Heights from the output face (0); angles from a crank.
- Turns the robot arm: 3,136 N m rated, 14,000 N m emergency, 20,580 N m tilting.
- Arm: nine M16 on 228 mm, at 32°, 60°, 88° and every 120° on; O-ring, 5.7 mm cord.
- Cable tube: flange 165 × 10 mm, six M6 on 151 mm; 120 mm passage.
- Seal lip: 320 mm, up to 17 mm.
- Main bearing inner ring: 295 mm bore, at 19 to 41 mm; must be pullable.
- Three crank bearing cups, 52 mm, on a 112.5 mm radius, backs at 17.5 mm; each on a 0.5 mm shim and a 52 × 2 mm bore circlip, changed from the output face. A rubber-covered sealing cap, 52 × 7 mm, is pressed into each bore at 1 to 8 mm.
- Two discs orbit 2 mm at 41 to 81 mm. Their windows span radii 91.5 to 139.5 mm and end 34 mm from the crank axes; corners R8.5 inside, R27.5 outside.
- End plate: joint at 82.5 mm; six M8 on 216 mm, ±22.5° from each crank; three 10 mm dowels on 246 mm, at 46°, 166°, 314°.
- 600 a year.

Base and three posts are one ductile iron sand casting, so no joint lies at the foot of the posts. It is turned, milled, then reamed, line-bored and ground together with its end plate, which keeps the crank seats in line.

The posts follow the disc windows 2.5 mm inside them. The orbit takes 2 mm and leaves 0.5 mm. They hold the nine 18 mm bolt holes, the M8 threads and the dowels. The M8 threads stand only 2.7 mm from the post ends.

Each cup bore runs right through to the output face, with a 55 mm groove for the circlip, so the shim can be changed from there. The 165 mm recess is 12 mm deep and leaves 4 mm of iron to the cup bores.

The main bearing sits against a 310 mm shoulder. Between the ring and the 320 mm seal land, a 2 mm gap lets a puller in.

The part in CadQuery (millimetres):

```python
"""Output carrier."""

import math
import cadquery as cq

LEAD_IN = 1
EDGE = 0.5
RUBBER_LEAD_ANGLE = 30  # lead-ins that rubber has to pass
RELIEF_W, RELIEF_DEPTH = 2, 0.4  # wheel relief at ground shoulders
TAP_DRILL = {6: 5, 8: 6.8, 14: 12}
DRILL_POINT = 0.3  # its length, in diameters
MAIN_BORE = 295
MAIN_W = 22
MAIN_SHAFT_D = MAIN_BORE + 0.04
SHOULDER_D, PULLER_GAP = 310, 2  # room for a puller's jaws behind the lower inner ring
SEAL_BORE = 320
SEAL_W = 15
LIP_LEAD = 6
ORING_W, ORING_DEPTH = 7.5, 4.5  # face grooves for the robot's O-rings of 5.7 cord: 21% squeeze
STAGE_W = 40  # room for pins and discs between the main bearings
HOUSING_Z = 2
SEAL_TOP_Z = HOUSING_Z + SEAL_W
SHOULDER_Z = SEAL_TOP_Z + PULLER_GAP
STAGE_Z = SHOULDER_Z + MAIN_W
STAGE_MID_Z = STAGE_Z + STAGE_W / 2
STAGE_TOP_Z = STAGE_Z + STAGE_W
FACE_RELIEF = 1.5  # the carrier's faces stand back from the needle cages, and from the bearing rings that guide the discs
CRANKS, CRANK_R = 3, 112.5
BORE_D = 138
FACE_ORING_ID = 285
RECESS_D, RECESS_DEPTH = 165, 12  # H7 pilot for the robot and its cable tube
TUBE_SCREWS, TUBE_THREAD, TUBE_CIRCLE_D, TUBE_TAP_DEPTH, TUBE_DRILL_DEPTH = 6, 6, 151, 10, 14
FLOOR_Z = STAGE_Z - FACE_RELIEF
POST_TOP_Z = STAGE_TOP_Z + FACE_RELIEF
POST_ID, POST_OD, POST_END_R, POST_CORNER_R = 188, 274, 36.5, 6
POST_OUTER_CORNER_R = 25  # leaves each disc a stiff haunch between its rim and its crank bores
BOLT_HOLE_D, BOLT_CIRCLE_D, BOLT_STEP = 18, 228, 28
SCREW_D = 8
SCREW_CIRCLE_D, SCREW_ANGLE, SCREW_TAP_DEPTH, SCREW_DRILL_DEPTH = 216, 22.5, 19, 24
DOWEL_D, DOWEL_L, DOWEL_CIRCLE_D, DOWEL_ANGLES = 10, 30, 246, (46, 166, 314)
DOWEL_FIT = 0.01
DOWEL_HOLE_D, DOWEL_DEPTH = DOWEL_D - DOWEL_FIT, DOWEL_L / 2 + 2  # the depth to each side of the joint
DOWEL_WAY_D = 11  # from the output face up to the reamed length
CUP_D = 52
TAPER_W = 22
CUP_SEAT_D = CUP_D - 0.02
NEEDLE_W = STAGE_W // 2
WASHER_T = 1.5
CUP_SHIM_T = 0.5
BORE_CLIP_T, BORE_GROOVE_D, BORE_GROOVE_W = 2, 55, 2.15  # DIN 472 52
CUP_REACH = NEEDLE_W + WASHER_T + TAPER_W  # from the middle of the stage to the back of a cup
CLIP_REACH = CUP_REACH + CUP_SHIM_T
GROOVE_REACH = CLIP_REACH + BORE_CLIP_T  # to the groove's wall that takes the preload


def polar(radius, angle):
    return radius * math.cos(math.radians(angle)), radius * math.sin(math.radians(angle))


def by_cranks(diameter, *angles):
    """Points on a circle, at these angles from each crank."""
    return [polar(diameter / 2, k * 360 / CRANKS + a) for k in range(CRANKS) for a in angles]


POST_ANGLE = 180 / CRANKS
CRANK_POINTS = by_cranks(2 * CRANK_R, 0)
BOLT_POINTS = by_cranks(BOLT_CIRCLE_D, POST_ANGLE - BOLT_STEP, POST_ANGLE, POST_ANGLE + BOLT_STEP)
SCREW_POINTS = by_cranks(SCREW_CIRCLE_D, -SCREW_ANGLE, SCREW_ANGLE)
DOWEL_POINTS = [polar(DOWEL_CIRCLE_D / 2, a) for a in DOWEL_ANGLES]
TUBE_POINTS = [polar(TUBE_CIRCLE_D / 2, (k + 0.5) * 360 / TUBE_SCREWS) for k in range(TUBE_SCREWS)]


def half_section(*corners):
    """The half section of a round piece, from corners (diameter, z) or (diameter, z, chamfer)."""
    points = [cq.Vector(c[0] / 2, c[1]) for c in corners]
    outline = []
    for k, (corner, point) in enumerate(zip(corners, points)):
        neighbours = points[k - 1], points[(k + 1) % len(points)]
        outline += [point + (n - point).normalized() * corner[2] for n in neighbours] if len(corner) > 2 else [point]
    return cq.Workplane("XZ").polyline(outline).close()


def flare(length):
    """What a lead-in for rubber, this long, changes a diameter by."""
    return 2 * length * math.tan(math.radians(RUBBER_LEAD_ANGLE))


def drilled_up(diameter, depth):
    """A blind hole that rises from z = 0 and ends in the drill's point."""
    return half_section(
        (0, 0), (diameter, 0), (diameter, depth), (0, depth + DRILL_POINT * diameter)
    ).revolve(360, (0, 0, 0), (0, 1, 0))


def round_groove(bottom_d, z, reach):
    """The half section of an outside groove with a full radius, open for reach from its bottom."""
    return cq.Workplane("XZ").pushPoints([((bottom_d + reach) / 2, z)]).slot2D(reach, RELIEF_W)


def wheel_relief(diameter, shoulder, way):
    """The undercut of a ground seat; way is 1 if the seat lies above its shoulder, -1 if below."""
    return round_groove(diameter - 2 * RELIEF_DEPTH, shoulder + way * RELIEF_W / 2, 2 * RELIEF_W)


def sectors(inside, outside, end_radius, corner_radius, outer_corner_radius):
    """The three arcs of a ring that lie between the cranks."""
    arcs = (
        cq.Sketch()
        .circle(outside / 2)
        .circle(inside / 2, mode="s")
        .parray(CRANK_R, 0, 360, CRANKS)
        .circle(end_radius, mode="s")
        .reset()
    )
    for diameter, radius in ((inside, corner_radius), (outside, outer_corner_radius)):
        arcs = (
            arcs.vertices()
            .filter(lambda v: abs(2 * math.hypot(v.X, v.Y) - diameter) < 1e-3)
            .fillet(radius)
            .reset()
        )
    return arcs


def level(z):
    return cq.Workplane("XY", origin=(0, 0, z))


carrier = half_section(
    (RECESS_D, 0, LEAD_IN), (SEAL_BORE - flare(LIP_LEAD), 0), (SEAL_BORE, LIP_LEAD), (SEAL_BORE, SEAL_TOP_Z, EDGE),
    (SHOULDER_D, SEAL_TOP_Z), (SHOULDER_D, SHOULDER_Z), (MAIN_SHAFT_D, SHOULDER_Z),
    (MAIN_SHAFT_D, FLOOR_Z, LEAD_IN), (BORE_D, FLOOR_Z, LEAD_IN), (BORE_D, RECESS_DEPTH, EDGE), (RECESS_D, RECESS_DEPTH),
).revolve(360, (0, 0, 0), (0, 1, 0))
carrier = carrier.cut(wheel_relief(MAIN_SHAFT_D, SHOULDER_Z, 1).revolve(360, (0, 0, 0), (0, 1, 0)))
carrier = carrier.cut(
    level(0).circle(FACE_ORING_ID / 2 + ORING_W).circle(FACE_ORING_ID / 2).extrude(ORING_DEPTH)
)

posts = (
    level(FLOOR_Z)
    .placeSketch(sectors(POST_ID, POST_OD, POST_END_R, POST_CORNER_R, POST_OUTER_CORNER_R))
    .extrude(POST_TOP_Z - FLOOR_Z)
)
carrier = carrier.union(posts)

carrier = (
    carrier.copyWorkplane(level(FLOOR_Z))
    .pushPoints(CRANK_POINTS)
    .cskHole(CUP_SEAT_D, CUP_D + 2 * EDGE, 90)
)
carrier = carrier.cut(
    level(STAGE_MID_Z - GROOVE_REACH).pushPoints(CRANK_POINTS).circle(BORE_GROOVE_D / 2).extrude(BORE_GROOVE_W)
)
lead_in = cq.Solid.makeCone((CUP_SEAT_D + flare(LEAD_IN)) / 2, CUP_SEAT_D / 2, LEAD_IN)
carrier = carrier.cut(level(0).pushPoints(CRANK_POINTS).eachpoint(lambda loc: lead_in.moved(loc)))

carrier = (
    carrier.copyWorkplane(level(POST_TOP_Z))
    .pushPoints(BOLT_POINTS)
    .hole(BOLT_HOLE_D)
    .pushPoints(SCREW_POINTS)
    .hole(SCREW_D, SCREW_TAP_DEPTH)
    .pushPoints(SCREW_POINTS)
    .hole(TAP_DRILL[SCREW_D], SCREW_DRILL_DEPTH)
    .pushPoints(DOWEL_POINTS)
    .hole(DOWEL_HOLE_D)
)
dowel_way = drilled_up(DOWEL_WAY_D, POST_TOP_Z - DOWEL_DEPTH).val()
carrier = carrier.cut(level(0).pushPoints(DOWEL_POINTS).eachpoint(lambda loc: dowel_way.moved(loc)))

tube_holes = level(RECESS_DEPTH).pushPoints(TUBE_POINTS)
carrier = carrier.cut(tube_holes.circle(TUBE_THREAD / 2).extrude(TUBE_TAP_DEPTH))
carrier = carrier.cut(tube_holes.circle(TAP_DRILL[TUBE_THREAD] / 2).extrude(TUBE_DRILL_DEPTH))

result = carrier
```
